- Soft lining of a clamp that holds two cable looms on a robot's turntable.
- Datum: the flat metal face that the looms lie on, midway between them.
- Looms: 16 mm diameter at x = −14 and 14 mm at x = +14, both running along y.
- Steel cover over them: 60 wide and 29 high inside, 36 long, with 2 mm inside corner radii. This part is glued into it.
- The looms tug with up to about 100 N and must neither slip nor chafe.
- Oil mist, grease, clay dust, 5 to 45 °C.
- One per robot, 1,500 a year.

NBR withstands the grease and, where it is squeezed, grips the loom sleeves. The piece is a plain block, 60 × 29, that fills the steel cover, with its upper edges rounded to 2 mm to suit the bends.

Two channels open downward, 16 and 14 mm wide, 13 and 11 deep and with round roofs. They are as wide as the looms, which can therefore be laid on the metal first and the lined cover set over them. It stands 3 mm off the metal until its screws draw it down. At least 8 mm of rubber remains at the sides, and 13 between the looms.

A length of 20 keeps the rubber inside the 36 mm cover. A 100 N tug across the larger loom presses 100 / (20 × 16) = 0.3 MPa. The section is constant, so a simple two-part mould presses it.

Channels as deep as the looms would squeeze them by 0 mm and let them slip lengthwise, so both are 3 mm shallower. With friction of about 0.5 on rubber and 0.2 on metal, 100 N needs a press of 100 / 0.7 = 143 N, on the smaller loom 143 / (20 × 14) = 0.5 MPa. NBR with a modulus of about 4 MPa gives that at 13% squeeze, or 2.3 mm of the 18 above that channel. The other 0.7 mm allows for some give in the loom and the cover. A 100 N pull along each loom must still prove the grip.

CAD program (OpenSCAD, mm):

```openscad
// Drop liner, drawn on end: x is the brief's x, y is the height above the metal face, and z runs along the looms (the brief's -y) from one end of the liner.

$fn = 96;

looms = [16, 14];  // the power and the signal loom to two motors
BUNDLE_PITCH = 28;
SADDLE_T = 2;
SADDLE_W = 60;
SADDLE_H = 29;
LINER_L = 20;
SQUEEZE = 3;  // the channels are this much shallower than the looms, so that the closed cover grips them

module outline() {
    hull() {
        translate([-SADDLE_W / 2, 0])
            square([SADDLE_W, SADDLE_H - SADDLE_T]);
        for (s = [-1, 1])
            translate([s * (SADDLE_W / 2 - SADDLE_T), SADDLE_H - SADDLE_T])
                circle(r = SADDLE_T);
    }
}

module channel(d) {
    hull()
        for (s = [-1, 1])
            translate([0, s * (d / 2 - SQUEEZE)])
                circle(d = d);
}

linear_extrude(height = LINER_L)
    difference() {
        outline();
        for (i = [0, 1])
            translate([(2 * i - 1) * BUNDLE_PITCH / 2, 0])
                channel(looms[i]);
    }
```
